- Main bar of a prosthetic middle finger: takes the stump's push and carries the middle joint.
- Axes: x to the tip, y to the little finger, z to the back of the hand.
- Rear rod: 3.5 wide, 4 high, at y -12, z 4.5, ending at x 20. An M2.5 × 4 set screw locks it from above at x 11.1, standing 3.3 proud.
- Stump ring: 22.6 wide about y 2.2. Its 4 mm wide lug swings on a 2.5 mm shoulder screw with M2 end, at x 16, z 19. Stop it 45° ahead.
- Ring, cup and stump sweep a 29.3 mm radius about that screw.
- Middle joint: x 45.5, z -3; two 3 mm bushes with 0.3 mm flanges between walls 4.3 apart about y 0.
- Link: 1.5 thick at y 0, on a 2 mm dowel at x 50.5, z -2.
- Lower bar: swings past the outside of the leg and under the rear rod. Its sleeve is 3.8 wide about y -13.3.
- Fingertip: at full bend its pad curls in under the bar, through about x 32.7, z -14.6 and x 30.7, z -15.9, to its end at x 27.5, z -19.3.
- Hard grip: 90 N at the ring, about 320 N at the joint, 130 N at the link.
- Sweat, soap. 150 yearly.

The push arrives above the stump and the rear rod lies beside it, but the joint lies ahead of both on the centre line. The bar therefore runs down beside the stump, crosses below its end and rises to a central nose.

It is milled in one piece from pre-hardened 420 stainless, since joints between such thin limbs would be its weak points. The sleeve's 3.6 × 4.1 mm hole is broached.

The ring's side comes to y -9.1 and the lower bar's to -11.4, so the leg starts at -9.3 and is only 1.9 mm thick. It gains its stiffness from its breadth in side view. Its thinnest spot is at the root, just ahead of the sleeve, where the broached hole runs out through it and leaves 0.9 mm. The cross piece is 2.8 mm thick, and the nose is hollowed to 30.5 mm about the ring's screw, so the cup swings clear.

An arm of 2 mm radius reaches over the stump. It pilots the screw's shoulder for 3 mm, so the thread carries no cross load, and a peg on its end stops the lug. The nose is 3.6 mm thick, which with two flanges leaves 0.05 mm a side. A 1.7 mm slot takes the link. A thin horn continues under the stump on the far side.

The model, in CadQuery:

```python
"""Middle upper bar."""

import math
import cadquery as cq

PIVOT = 2.0
SIDE_PLAY = 0.05  # each side of the rod in its sleeve
M2, M25 = 2.0, 2.5
PITCH = {M2: 0.4, M25: 0.45}
SET_SCREW_LONG = 4
DOG_DEEP = 0.7
SET_SCREW_PROUD = SET_SCREW_LONG - DOG_DEEP
INSIDE_WIDE = 1.6
INSIDE_DEEP = 2.1
INSIDE_TALL = 3.1
LEAD_IN, DRILL_POINT = 0.2, 140
THROUGH = 40
UPPER_PIVOT = (3.5, 4.5)
FIRST_LONG = {"Ring": 43.5, "Middle": 45.5}
MAIN_PIVOT = (0, -3)
LINK_REAR = (5, -2)
UPPER_Y = 12
STUMP_Y = -2.2
LINK_EYE_R = 1.9
WEARER_KNUCKLE = {"Ring": (-20, 1), "Middle": (-18, 1)}
RING_PIVOT, RING_HANG = {"Ring": (16.5, 19), "Middle": (16, 19)}, 13.6  # the hang is from the pivot down to the stump's axis
UPPER_THICK = 3.5
SLIDE_HIGH = 4
SLEEVE_WALL = 0.8
UPPER_SLEEVE, UPPER_SET_X = (9, 20), 11.1
SLEEVE_ROOM = (UPPER_THICK + 2 * SIDE_PLAY, SLIDE_HIGH + 2 * SIDE_PLAY)
SLEEVE_LOW, SLEEVE_TOP = (UPPER_PIVOT[1] + way * (SLEEVE_ROOM[1] / 2 + SLEEVE_WALL) for way in (-1, 1))
SLEEVE_OUT, UPPER_BOSS_TOP = UPPER_Y + SLEEVE_ROOM[0] / 2 + SLEEVE_WALL, UPPER_PIVOT[1] + SLIDE_HIGH / 2 + SET_SCREW_PROUD
LEG_IN, LEG_OUT, LEG_BACK, LEG_KNEE, POST_OUT, BOSS_END, ARM_R = 9.3, 11.2, 13.5, -7.5, 11.6, 13.2, 2
CROSS_X, CROSS_THICK, CROSS_LOW = {"Ring": 26.3, "Middle": 29}, 2.8, -14.4  # deep, since a closed grip twists it
CUP_SWING = {"Ring": 29.6, "Middle": 30.5}  # the horseshoe is hollowed to this radius about the ring's pivot
GUARD_LOW, GUARD_TOP = -13.2, -11.7
GUARD_IN, GUARD_OUT = ((26.3, -3.8, 4), (23.8, -8.3, 5), (20, -10.8, 0.6)), ((20.8, -12.1, 0.6), (25, -9.4, 6), (28, -4.8, 2))  # the far horn of the horseshoe
NOSE_THICK, NOSE_EYE_R, NOSE_BELLY = 3.6, 2.4, (-5, -6)  # x from the main pivot
NOSE_KNEE = {"Ring": (38.7, -1), "Middle": (39.7, -1)}
LINK_SLOT = 1.7
NOSE_SLOT_X = 2.3
RING_WIDE = 4.5
RING_LUG = 4
RING_SIDE_PLAY = 0.1
SWING_AHEAD = 45
PEG_R, PEG_HIGH, PEG_LEVER = 0.7, 1.5, 1.2
CENTRING_BUSH = 3
RING_PIN, RING_PILOT, RING_TAP_DEEP, RING_DRILL_DEEP = 2.5, 3, 6.2, 7
SIDE = {"Ring": 1, "Middle": -1}  # each finger's bars run on the side away from the other


class Wrap(tuple):
    """(x, y, r): a circle that an outline wraps round; a negative r makes it a hollow."""


def outline(work, *nodes):
    """A wire drawn counterclockwise by corners (x, y), rounded corners (x, y, r) and wrapped circles."""
    radii = [n[2] if isinstance(n, Wrap) else 0 for n in nodes]
    ways = []
    for k, node in enumerate(nodes):
        run_x, run_y = node[0] - nodes[k - 1][0], node[1] - nodes[k - 1][1]
        ways.append(math.atan2(run_y, run_x) - math.asin((radii[k] - radii[k - 1]) / math.hypot(run_x, run_y)))
    turns = []
    for node, r, come, go in zip(nodes, radii, ways, ways[1:] + ways[:1]):
        x, y = node[:2]
        if r:
            turns.append(((x + r * math.sin(come), y - r * math.cos(come)), (x + r * math.sin(go), y - r * math.cos(go))))
        else:
            lead = (node[2] if len(node) > 2 else 0) * abs(math.tan((go - come) / 2))
            turns.append(((x - lead * math.cos(come), y - lead * math.sin(come)), (x + lead * math.cos(go), y + lead * math.sin(go))))
    last = turns[-1][1]
    work = work.moveTo(*last)
    for start, end in turns:
        if math.dist(last, start) > 1e-4:
            work = work.lineTo(*start)
        if math.dist(start, end) > 1e-4:
            work = work.tangentArcPoint(end, relative=False)
        last = end
    return work.close()


def side_plane(y):
    """The finger seen from the side, at y. Extrusions run towards -y."""
    return cq.Workplane("XZ", origin=(0, y, 0))


def bore_across(at, d, y, depth=THROUGH, point=False, lead_in=0):
    """A hole across the finger at (x, z), from the face at y; a blind one may end in the drill's point."""
    r = d / 2
    rim = [(r + lead_in, 0), (r, lead_in)] if lead_in else [(r, 0)]
    tip = depth + point * r / math.tan(math.radians(DRILL_POINT / 2))
    return (
        cq.Workplane("XY", origin=(at[0], y, at[1]))
        .polyline([(0, 0), *rim, (r, depth), (0, tip)])
        .close()
        .revolve(360, (0, 0), (0, 1))
    )


def block(x=(-THROUGH, 2 * THROUGH), y=(-THROUGH, THROUGH), z=(-THROUGH, THROUGH)):
    return cq.Workplane("XY").box(x[1] - x[0], y[1] - y[0], z[1] - z[0], centered=False).translate((x[0], y[0], z[0]))


def shifted(point, x):
    return (point[0] + x, point[1])


def stump_slope(finger):
    """Degrees that the stump is lifted when the first segment is straight."""
    pivot, knuckle = RING_PIVOT[finger], WEARER_KNUCKLE[finger]
    run_x, run_y = pivot[0] - knuckle[0], pivot[1] - knuckle[1]
    return math.degrees(math.atan2(run_y, run_x) - math.asin(RING_HANG / math.hypot(run_x, run_y)))


def peg(finger):
    """The stop on the end of the arm. The front of the ring's lug meets it."""
    turn = math.radians(stump_slope(finger) + SWING_AHEAD)
    x, y = RING_WIDE / 2 + PEG_R, -PEG_LEVER
    pivot = RING_PIVOT[finger]
    return (pivot[0] + x * math.cos(turn) - y * math.sin(turn), pivot[1] + x * math.sin(turn) + y * math.cos(turn))


def arm_side(finger):
    return outline(side_plane(LEG_IN), Wrap((*RING_PIVOT[finger], ARM_R)), Wrap((*peg(finger), PEG_R)))


def leg_side(finger):
    """Sleeve, post and leg seen from the side. The leg is slim from above, so it is broad here, and broadest at its root."""
    (start, end), cross, pivot = UPPER_SLEEVE, CROSS_X[finger], RING_PIVOT[finger]
    front = cross + CROSS_THICK
    return outline(side_plane(LEG_IN), (start, SLEEVE_LOW, 0.5), (LEG_BACK, SLEEVE_LOW, INSIDE_DEEP), (cross - 2, CROSS_LOW, 4), (front, CROSS_LOW, 2.6), (front, LEG_KNEE, 4),
                   (end, SLEEVE_TOP, 6), Wrap((*peg(finger), PEG_R)), Wrap((*pivot, ARM_R)), (pivot[0] - ARM_R, UPPER_BOSS_TOP, INSIDE_WIDE), (start, UPPER_BOSS_TOP, 1))


def over_sleeve():
    """What is cut away outside the post: all that stands over the sleeve but the set screw's boss."""
    return outline(side_plane(POST_OUT), (0, UPPER_BOSS_TOP), (BOSS_END, UPPER_BOSS_TOP), (BOSS_END, SLEEVE_TOP, INSIDE_DEEP), (THROUGH, SLEEVE_TOP), (THROUGH, THROUGH), (0, THROUGH))


def nose_side(finger):
    """Horseshoe and nose seen from the side. They fill the room between the swing of the cup and the curled fingertip."""
    back, cross, long, pivot = GUARD_IN[-1][0] - 0.5, CROSS_X[finger], FIRST_LONG[finger], RING_PIVOT[finger]
    return outline(side_plane(LEG_IN), (back, GUARD_LOW), (cross - 3, GUARD_LOW, INSIDE_TALL), (cross - 0.8, CROSS_LOW, 1.5), (cross + CROSS_THICK / 2, CROSS_LOW, 2),
                   (*shifted(NOSE_BELLY, long), INSIDE_TALL), Wrap((*shifted(MAIN_PIVOT, long), NOSE_EYE_R)), Wrap((*shifted(LINK_REAR, long), LINK_EYE_R)),
                   (*NOSE_KNEE[finger], 4), Wrap((*pivot, -CUP_SWING[finger])), (back, pivot[1] - CUP_SWING[finger]))


def upper_bar_plan(finger):
    """The upper front bar seen from the back of the hand."""
    (start, end), cross, half = UPPER_SLEEVE, CROSS_X[finger], NOSE_THICK / 2
    tip, front = FIRST_LONG[finger] + LINK_REAR[0] + LINK_EYE_R, cross + CROSS_THICK
    return outline(cq.Workplane("XY"), (tip, -half), (tip, half), (front, half, INSIDE_DEEP), (front, LEG_OUT, INSIDE_DEEP + 0.5), (end, LEG_OUT), (end, SLEEVE_OUT), (start, SLEEVE_OUT),
                   (start, LEG_IN), (cross, LEG_IN, INSIDE_DEEP), (cross, half - 1, 3), *GUARD_IN, *GUARD_OUT, (front + 0.6, -half, INSIDE_DEEP))


ARM_END = STUMP_Y + RING_LUG / 2 + RING_SIDE_PLAY
finger = "Middle"

long, pivot = FIRST_LONG[finger], RING_PIVOT[finger]
bar = (
    leg_side(finger).extrude(-THROUGH)
    .union(nose_side(finger).extrude(THROUGH))
    .intersect(upper_bar_plan(finger).extrude(THROUGH, both=True))
    .cut(block(y=(LEG_OUT, THROUGH), z=(-THROUGH, SLEEVE_LOW)))
)
for beyond in ((-THROUGH, GUARD_LOW), (GUARD_TOP, THROUGH)):
    bar = bar.cut(block(y=(-THROUGH, -NOSE_THICK / 2), z=beyond))
bar = (
    bar.cut(over_sleeve().extrude(-THROUGH))
    .union(arm_side(finger).extrude(LEG_IN - ARM_END))
    .union(side_plane(ARM_END).moveTo(*peg(finger)).circle(PEG_R).extrude(PEG_HIGH))
    .cut(bore_across(pivot, RING_PIN, ARM_END, depth=RING_PILOT, lead_in=LEAD_IN))
    .cut(bore_across(pivot, M2, ARM_END, depth=RING_TAP_DEEP))
    .cut(bore_across(pivot, M2 - PITCH[M2], ARM_END, depth=RING_DRILL_DEEP, point=True))
    .cut(block((long + NOSE_SLOT_X, 2 * THROUGH), (-LINK_SLOT / 2, LINK_SLOT / 2)))
)
for at, d in ((MAIN_PIVOT, CENTRING_BUSH), (LINK_REAR, PIVOT)):
    bar = bar.cut(bore_across(shifted(at, long), d, -NOSE_THICK / 2, lead_in=LEAD_IN))

sleeve_room = (
    cq.Workplane("XY", origin=(UPPER_SLEEVE[0], UPPER_Y, UPPER_PIVOT[1]))
    .box(CROSS_X[finger] - UPPER_SLEEVE[0], *SLEEVE_ROOM, centered=(False, True, True))
)
set_screw = (
    cq.Workplane("XY", origin=(UPPER_SET_X, UPPER_Y, UPPER_BOSS_TOP))
    .circle(M25 / 2)
    .extrude(UPPER_PIVOT[1] - UPPER_BOSS_TOP)
)
bar = bar.cut(sleeve_room).cut(set_screw)
if SIDE[finger] < 0:
    bar = bar.mirror("XZ")

result = bar
```
